A gripper finger is moved by a short lever that swings 45.5° in a slot of the casing. Datum: its pivot, x toward the finger.

- Pivot: a bush of 7 mm outside diameter and 20 mm length.
- Drive: a toothed sector, 10 mm thick, reaches in from −x. Its hub has a 6 mm radius round the pivot. A centred 3 mm pin, 18 mm long, at x = −8 mm locks it, with 10 Nm of torque.
- Finger link: 10 mm thick, on a 5 mm pin at x = 34 mm. Its end reaches 16 mm back from that pin.
- A 4 mm pin at x = 24 mm limits the link's swing.
- Casing slot: 20.2 mm wide, closing round the pivot at a radius of 11.4 mm. No teeth may show from outside at any angle.
- 120 a year.

Both neighbours are 10 mm thick and lie in the middle plane, so the lever becomes a fork at each end. The slots are 10.4 mm wide in a 19.4 mm body, which leaves two 4.5 mm cheeks and 0.4 mm of play to the casing on each side.

To hide the teeth, the hub is a round drum of 11 mm radius that fills the casing's opening at every angle. The sector enters a pocket from behind, 6.4 mm past the pivot, and the drum's front stays closed. The front fork starts at x = 17.5 mm, 0.5 mm clear of the link.

The locking pin takes 10 / 0.008 = 1,250 N. It reaches 3.8 mm into each cheek, so that is 1,250 / (3 × 7.6) = 55 MPa of bearing pressure. I mill the lever from 7075 for a good margin in such thin cheeks, and ream the pin holes slightly tight.

CAD program (build123d, mm):

```python
"""Crank. Forked at both ends, for the sector and for the outer link. Between the forks the hub's rim is whole, and hides the sector."""

from build123d import *

PIN_FIT = 0.015
PIN_D = 3
CRANK_L = 34
BAR_T, BAR_R, CRANK_T, BAR_GAP, PIVOT_D, BUSH_D = 10, 6, 19.4, 0.2, 5, 7
HUB_R, HUB_FILLET, HUB_LIP, HUB_POCKET, CRANK_FORK = 11, 3.1, 1.5, (15.2, 6.4), 17.5  # the crank's hub shuts the casing; its pocket for the sector: wide, deep
KEY_PIN_R = 8
STOP_R = 10
STOP_D = 4
DOWN = (Align.CENTER, Align.CENTER, Align.MAX)


def drilled(d, depth):
    Cylinder(d / 2, depth, align=DOWN, mode=Mode.SUBTRACT)


def crank_holes():
    return [(0, 0, BUSH_D), (-KEY_PIN_R, 0, PIN_D - PIN_FIT), (CRANK_L - STOP_R, 0, STOP_D - PIN_FIT), (CRANK_L, 0, PIVOT_D - PIN_FIT)]


def crank_outline():
    with BuildSketch() as outline:
        with Locations((CRANK_L / 2, 0)):
            SlotCenterToCenter(CRANK_L, 2 * BAR_R)
        Circle(HUB_R)
        fillet(outline.vertices().filter_by(lambda v: 0 < v.X < HUB_R), HUB_FILLET)
    return outline.sketch


def make_bar(outline, holes, thick):
    with BuildPart() as bar:
        extrude(outline, thick)
        for x, y, d in holes:
            with Locations((x, y, thick)):
                drilled(d, thick)
    return bar.part


def hub_pocket():
    """Seen along the crank."""
    with BuildSketch() as pocket:
        RectangleRounded(HUB_POCKET[0], BAR_T + 2 * BAR_GAP, 2.1)
    return pocket.sketch


bar, pocket, gap = make_bar(crank_outline(), crank_holes(), CRANK_T), hub_pocket(), BAR_T + 2 * BAR_GAP
with BuildPart() as crank:
    add(bar)
    for x, side in ((-HUB_LIP, Align.MAX), (CRANK_FORK, Align.MIN)):
        with Locations((x, 0, CRANK_T / 2)):
            Box(CRANK_L, 2 * HUB_R + 2, gap, align=(side, Align.CENTER, Align.CENTER), mode=Mode.SUBTRACT)
    extrude(Pos(HUB_POCKET[1], 0, CRANK_T / 2) * (Plane.YZ * pocket), -HUB_R, mode=Mode.SUBTRACT)

result = crank.part
```
